- The visible button that switches a toy drone on and off, pressed by a finger.
- Datum: top of the switch's plunger at rest, z up.
- Plunger: 3.5 mm round. It moves down 0.25 mm at 2.6 N and springs back. The switch's 6 mm square body begins at z -3.5.
- Cover: lowered over the button after it is on the plunger. It has an opening 8.0 mm square with 1.6 mm corner radii, between z 0.8 and z 1.7.
- The button must not stand proud of the cover or fall out through it, and the cover must never hold the switch down.
- Worst push: 10 N.
- It should show what it is for without a printed mark.
- 100,000 a year, used in dry rooms.

A 7.2 mm square plate leaves 0.4 mm of gap all round in the opening. At 1.5 mm thick it ends 0.2 mm below the cover's face, so it is not pressed when the craft lies upside down.

The plate rests directly on the plunger. The worst push gives 10 N / 9.6 mm² = 1 MPa there, which is little for ABS.

Below the plate, a socket 3.7 mm across and 2.5 mm deep surrounds the plunger. Three short ribs in it grip by 0.06 mm, and a cone at the mouth leads the plunger in. With the key pressed, 0.75 mm is left above the switch's body.

Two ears span 9.6 mm, wider than the opening, and keep the key in. They lie 0.5 mm below the cover, so the cover cannot load the switch.

The power sign is sunk 0.2 mm into the top by the mould, which saves a printing step.

The model, in OpenSCAD:

```openscad
// Power key. Its origin is the top of the switch's plunger.

$fn = 96;

HEIGHT = 31;
SHELL = 0.9;
RIB = 1.1;
PLAY = 0.2;  // between two mouldings, each good to 0.1
KEY_SIDE = 7.2;
KEY_THICK = 1.5;
KEY_R = 1.2;
KEY_EDGE_R = 0.2;
KEY_SOCKET = 2.5;
KEY_RIB = 0.6;
KEY_RIB_LONG = 1.2;
KEY_EARS = 9.6;
KEY_EAR_WIDE = 2.4;
KEY_GRIP = 0.06;  // interference across its ribs
KEY_PLAY = 0.5;  // over the ears, so that the deck never holds the switch down
SIGN_R = 2.4;
SIGN_LINE = 0.5;
SIGN_DEEP = 0.2;
BOARD_THICK = 0.8;
BOARD_Z = 21.5;
SWITCH_HIGH = 7;
PLUNGER_D = 3.5;
BOARD_TOP = BOARD_Z + BOARD_THICK;

room = (PLUNGER_D + PLAY) / 2;
eps = 0.01;

module corner_post() {
    rotate_extrude()
        polygon(concat(
            [[0, 0], [KEY_R, 0]],
            [for (a = [0:7.5:90])
                [KEY_R - KEY_EDGE_R + KEY_EDGE_R * cos(a),
                 KEY_THICK - KEY_EDGE_R + KEY_EDGE_R * sin(a)]],
            [[0, KEY_THICK]]
        ));
}

module plate() {
    at = KEY_SIDE / 2 - KEY_R;
    hull()
        for (x = [-at, at], y = [-at, at])
            translate([x, y, 0]) corner_post();
}

// Socket for the 3.5 mm plunger, with three crush ribs where the plate backs its wall
module socket() {
    difference() {
        translate([0, 0, -KEY_SOCKET])
            cylinder(r = room + RIB, h = KEY_SOCKET + eps);
        translate([0, 0, -KEY_SOCKET - eps])
            cylinder(r = room, h = KEY_SOCKET + 3 * eps);
        translate([0, 0, -KEY_SOCKET - eps])
            cylinder(r1 = room + 0.25 + eps, r2 = room - 0.25, h = 0.5 + eps);
    }
    for (a = [0, 120, 240])
        rotate([0, 0, a])
            translate([(PLUNGER_D - KEY_GRIP + KEY_RIB) / 2, 0, 0])
                crush_rib();
}

module crush_rib() {
    rotate_extrude()
        polygon([
            [0, eps], [KEY_RIB / 2, eps], [KEY_RIB / 2, -KEY_RIB_LONG],
            [0.1, -KEY_RIB_LONG - 0.4], [0, -KEY_RIB_LONG - 0.4]
        ]);
}

// Ears under the deck keep the key in
module ears() {
    top = HEIGHT - SHELL - KEY_PLAY - BOARD_TOP - SWITCH_HIGH;
    translate([0, 0, top - RIB])
        linear_extrude(height = RIB)
            difference() {
                square([KEY_EAR_WIDE, KEY_EARS], center = true);
                circle(r = room + 0.5);
            }
}

module sign_dot(a) {
    rotate(a) translate([SIGN_R, 0]) circle(d = SIGN_LINE);
}

module power_sign() {
    step = 4;
    for (a = [-140:step:140 - step])
        hull() {
            sign_dot(a);
            sign_dot(a + step);
        }
    reach = (SIGN_R * 1.1 - SIGN_LINE) / 2;
    translate([-SIGN_R * 0.7, 0])
        hull()
            for (x = [-reach, reach])
                translate([x, 0]) circle(d = SIGN_LINE);
}

difference() {
    union() {
        plate();
        socket();
        ears();
    }
    // Sunk power sign
    translate([0, 0, KEY_THICK - SIGN_DEEP])
        linear_extrude(height = SIGN_DEEP + eps)
            power_sign();
}
```
